An engine's muffler, a steel cylinder 160 mm in diameter and 440 mm long, lies across a trailer behind a frame member and has to be carried from it at two places, 300 mm apart. From the muffler's axis, the member's flat rear face is 120 mm ahead and spans heights of 50 to 90 mm. Muffler and pipe weigh about 6 kg, and road shocks can multiply that by five. The muffler is hot in use and is never taken off separately. Two a machine, 300 a year.

The muffler stays for good, so a clamp would only add bolts that rust. Each support is a flat bracket welded to the frame member and to the muffler's shell. It is laser-cut from 6 mm S235.

One edge is straight and 40 mm high, matching the member's face. The other is an arc of 80.1 mm radius that fits the muffler over about 69 degrees, from its top round to the front, which gives some 96 mm of weld length on the thin shell. The top edge is level with the member's top.

Each bracket takes 6 x 5 x 9.81 / 2 = 150 N at 120 mm from the member. The 40 x 6 mm root has a modulus of 1,600 mm³, so the stress is about 11 MPa, low enough for steel that runs hot.

The model, in OpenSCAD:

```openscad
// Muffler hanger.

$fn = 360;

HEAVY = 6;
CHANNEL = [100, 40, 5];
FRAME_LOW = 410;
MOUNT_XS = [3130, 3570];
BEARER_TOP = FRAME_LOW + CHANNEL[1];
MUFFLER_AT = [2960, 360];
MUFFLER_R = 80;

x = MOUNT_XS[0] - CHANNEL[0] / 2 - MUFFLER_AT[0];
outline = [
    [10, 40],
    [65, 10],
    [x, FRAME_LOW - MUFFLER_AT[1]],
    [x, BEARER_TOP - MUFFLER_AT[1]],
    [10, BEARER_TOP - MUFFLER_AT[1]],
];

rotate([90, 0, 0])
    linear_extrude(height = HEAVY, center = true)
        difference() {
            polygon(outline);
            circle(r = MUFFLER_R + 0.1);
        }
```
